Top cover for the electrics and battery box of a small outdoor loader. It must shed rain and wet sand and come off for service.

Plan datum: front edge, centreline. The box is 610 wide for the first 320 mm, then 950 wide to the tail at 1,070. Its rear corners are cut at 45° by 82. The cover should finish flush with the skin all round.

The frame below has fifteen M6 nuts:
- 22 back: 0 and ±280
- 346 back: ±280 and ±452
- 656 and 963 back: ±452
- 1,048 back: ±125 and ±372

Their heads stand 1.5 above the frame, through a 2 mm rubber gasket, and stop the cover. Side panels end 0.5 below that level. Electric leads lie as close as 2.5 mm under the cover. Nobody stands on it, but hands and sleeves brush its edges. Sixty needed yearly.

The side panels already stop just under the cover, so it needs no folded rim. A flat plate laps their top edges and sheds water outward. It is DC01, laser-cut and powder-coated.

The leads 2.5 mm below set the thickness. Taken as a 900 mm square span, a 3 mm plate sags about 1.2 mm under its own weight. Thinner sheet sags more, with the square of its thickness: 2 mm would come down 2.7 and touch.

The outline follows the skin as a T, with every corner rounded to 4 mm for hands and sleeves. Fifteen holes of 6.6 match the nuts with a little float. No two neighbouring screws are more than 324 apart, and each pulls the plate down onto a nut head, so the gasket is squeezed by a quarter however hard it is tightened.

Both rims of the cut edge get a chamfer of 0.3 mm before coating, all round the outline, so the powder holds there and hands and sleeves meet no sharp edge. Left square, the rims would stay sharp from the laser, and the powder would draw back from them.

The part in CadQuery (millimetres):

```python
"""Lid. x runs to the rear from the loader's own origin: the cover's front edge is at x = 692, its centreline at y = 0 and its underside at z = 0."""

import cadquery as cq

SIDES = (-1, 1)  # left, right; the right side mirrors the left
CHEEK_Y = 305
BULKHEAD_X = 692
BOX_Y = 475
BOX_STEP = 1012
BOX_TAIL = 1762
BOX_CHAMFER = 82
LID_T = 3
EDGE_BREAK = 0.3  # on both rims of the outline, which hands meet
CLEAR = {3: 3.4, 4: 4.5, 5: 5.5, 6: 6.6, 8: 9, 10: 11, 12: 13.5}


def box_corner():
    """Both ends of the right rear chamfer in plan."""
    return (BOX_TAIL - BOX_CHAMFER, BOX_Y), (BOX_TAIL, BOX_Y - BOX_CHAMFER)


def both_sides(half):
    """A plan outline from its right half, which runs from front to rear."""
    return [(x, -y) for x, y in half] + half[::-1]


LID_SCREWS = [(714, 0)] + [(x, s * y) for s in SIDES for x, y in ((714, 280), (1038, 280), (1038, 452), (1348, 452), (1655, 452), (1740, 372), (1740, 125))]


def lid_outline():
    return both_sides([(BULKHEAD_X, CHEEK_Y), (BOX_STEP, CHEEK_Y), (BOX_STEP, BOX_Y), *box_corner()])


result = (
    cq.Workplane("XY")
    .polyline(lid_outline())
    .close()
    .extrude(LID_T)
    .edges("|Z")
    .fillet(4)
    .faces("|Z")
    .edges()
    .chamfer(EDGE_BREAK)
    .faces(">Z")
    .workplane(origin=(0, 0, 0))
    .pushPoints(LID_SCREWS)
    .hole(CLEAR[6])
)
```
